The pull-out trolley of our wheeled case has two anodised aluminium poles, each 46 × 20 mm with 5 mm corners. They slide 365 mm through plastic guides. Grit from the road must not get into those guides. The trolley also shouldn't drop by itself once it is unlocked with the case upright: its moving part weighs about 0.8 kg, so each pole needs roughly 4 N of drag. Pushing both poles by hand should stay near 20 N.

Design the piece that does both, at the mouth of each guide. The guide's end face is flat, 52 × 26 mm outside, with an opening of 46.5 × 20.5 mm. When the trolley is pushed in, the grip stops 5 mm from that face. Rain, dust and −10 to 40 °C are normal. Two per case makes 2,400 a year.

A flat rubber ring on the guide's end face can both wipe and brake the pole. It is die-cut from firm closed-cell EPDM sponge sheet, which stands weather and stays elastic in the cold, and is glued on.

The opening is 45 × 19 mm, so the rubber presses on the 46 × 20 mm pole by 0.5 mm on every side. Its corners have a radius of 4.5 mm against the pole's 5, which keeps that 0.5 mm even round the corners, where grit would otherwise pass. The same squeeze gives the drag that holds the unlocked trolley. It is 0.5 mm in 3.5, or 14%, on 123 × 3 mm of pole. Solid rubber of 60 Shore A, about 3.5 MPa stiff, would press there with some 180 N and, at a friction of 0.5, drag by 90 N a pole. The ring's outer edge is free to give, but even half of that is far over the 20 N for both poles. So the sheet is sponge that takes about 0.1 MPa at 25% squeeze: it presses with 10 to 20 N, which makes 5 to 10 N of drag a pole and 10 to 20 N for both. The 4 N for each pole is still to be tested, and so is the 20 N for both.

Outside, the ring is 52 × 26 mm, flush with the guide. About 2.8 mm of its 3.5 mm width rests on the face as the glued band, and the rest reaches in to the pole. At 3 mm thick, it leaves 2 mm to the stowed grip.

CAD program (build123d, mm):

```python
"""Pole wiper. Keeps grit out of the guide, and the unlocked trolley from dropping."""

from build123d import *

RIGHT = (1, 0, 0)
POLE_W = 46
POLE_T = 20
POLE_R = 5
TUBE_W = 52
TUBE_T = 26
WIPER_T = 3  # closed-cell EPDM sponge sheet, about 0.1 MPa at 25% squeeze; solid rubber would drag far too much
SOCKET_WALL = 3


def level(z, way=1):
    """A sketch plane at that height, facing up or down."""
    return Plane((0, 0, z), x_dir=RIGHT, z_dir=(0, 0, way))


def slab(width, length, radius, z0, z1, taper=0, at=(0, 0)):
    """A round-cornered block from z0 to z1 that narrows by the taper on its way."""
    with BuildPart() as part:
        with BuildSketch(level(z0, 1 if z1 > z0 else -1).shift_origin((*at, z0))):
            RectangleRounded(width, length, radius) if radius else Rectangle(width, length)
        extrude(amount=abs(z1 - z0), taper=taper)
    return part.part


def cut(shapes):
    add(shapes, mode=Mode.SUBTRACT)


with BuildPart() as wiper:
    add(slab(TUBE_W, TUBE_T, POLE_R + SOCKET_WALL, 0, WIPER_T))
    cut(slab(POLE_W - 1, POLE_T - 1, POLE_R - 0.5, 0, WIPER_T))

result = wiper.part
```
